Two inductive switches tell a robot's controller that its lift has reached either end. They need a common holder. Datum: on top of the floor plate, under the lift shaft, on the machine's centre plane; x along the machine, y sideways, z up, mm.
- Switches: M12, lying along y, axes at x ±64, z 146. Each is set by two thin nuts, 18 across flats, to 3 mm from its target at y 94.
- Floor: M6 threads at x ±85, y 96.
- Free floor between an upright plate at y 81.5 and a tray at y 126.
- The lift shaft's underside is at z 171.
- No load but the switches and their leads; some vibration. Indoors.
- 150 a year.

One angle holds both switches, so their spacing comes from a single cut and can't drift apart. It is laser-cut from 4 mm S235 and bent once, 194 mm wide, then plated.

The foot is 34 mm deep, from y 86 to 120, which fits the free strip with 4.5 mm to the plate and 6 to the tray. The upright stands at y 116 to 120, behind the targets, and the switches reach forward from it. It rises to z 162: 16 mm above the switch axes, enough for the nuts, and 9 below the shaft.

The switch holes are 13.5 mm. The gap to the target is set with the nuts, so the bend needs no special accuracy.

The part in CadQuery (millimetres):

```python
"""Switch bracket."""

import math
import cadquery as cq

SIDES = (1, -1)  # left, right; front, rear
CLEAR = {3: 3.4, 4: 4.5, 5: 5.5, 6: 6.6, 8: 9, 10: 11, 12: 13.5, 16: 17}  # ISO 273 clearance holes
FLOOR_Z = 32
FLOOR_T = 8
FLOOR_TOP = FLOOR_Z + FLOOR_T
CASTER_PLATE_T = 15
CASTER_H = 165
SHELF_Z = CASTER_H + CASTER_PLATE_T
STROKE = 80
CRANK_R = 50
LEVER_R = 80
SHAFT_X = 400
CRANK_ANGLE = math.degrees(math.asin(STROKE / 2 / CRANK_R))
COS, SIN = math.cos(math.radians(CRANK_ANGLE)), math.sin(math.radians(CRANK_ANGLE))
BLOCK_H = 54
SHAFT_Z = SHELF_Z + BLOCK_H
SCREW_Z = SHAFT_Z - LEVER_R * COS
NUT_X = SHAFT_X + LEVER_R * SIN
NUT_TRAVEL = 2 * LEVER_R * SIN
SWITCH_BRACKET_Y, SWITCH_BRACKET_T, SWITCH_FOOT_SCREWS = 116, 4, [(SHAFT_X + s * 85, 96) for s in SIDES]

SWITCH_X = (NUT_X, NUT_X - NUT_TRAVEL)

foot_y = SWITCH_FOOT_SCREWS[0][1] - 10
half = SWITCH_FOOT_SCREWS[0][0] - SHAFT_X + 12
back_y = SWITCH_BRACKET_Y + SWITCH_BRACKET_T
bend_y = SWITCH_BRACKET_Y - SWITCH_BRACKET_T
bend_z = 2 * SWITCH_BRACKET_T
top_z = SCREW_Z + 16 - FLOOR_TOP

# The bent sheet, with an inside radius equal to its thickness
bracket = (
    cq.Workplane("YZ")
    .moveTo(foot_y, 0)
    .lineTo(bend_y, 0)
    .tangentArcPoint((back_y, bend_z), relative=False)
    .lineTo(back_y, top_z)
    .lineTo(SWITCH_BRACKET_Y, top_z)
    .lineTo(SWITCH_BRACKET_Y, bend_z)
    .tangentArcPoint((bend_y, SWITCH_BRACKET_T), relative=False)
    .lineTo(foot_y, SWITCH_BRACKET_T)
    .close()
    .extrude(half, both=True)
)

foot_holes = (
    cq.Workplane("XY")
    .pushPoints([(x - SHAFT_X, y) for x, y in SWITCH_FOOT_SCREWS])
    .circle(CLEAR[6] / 2)
    .extrude(2 * SWITCH_BRACKET_T, both=True)
)
switch_holes = (
    cq.Workplane("XZ")
    .pushPoints([(x - SHAFT_X, SCREW_Z - FLOOR_TOP) for x in SWITCH_X])
    .circle(CLEAR[12] / 2)
    .extrude(-2 * SWITCH_BRACKET_Y)
)

result = bracket.cut(foot_holes).cut(switch_holes)
```
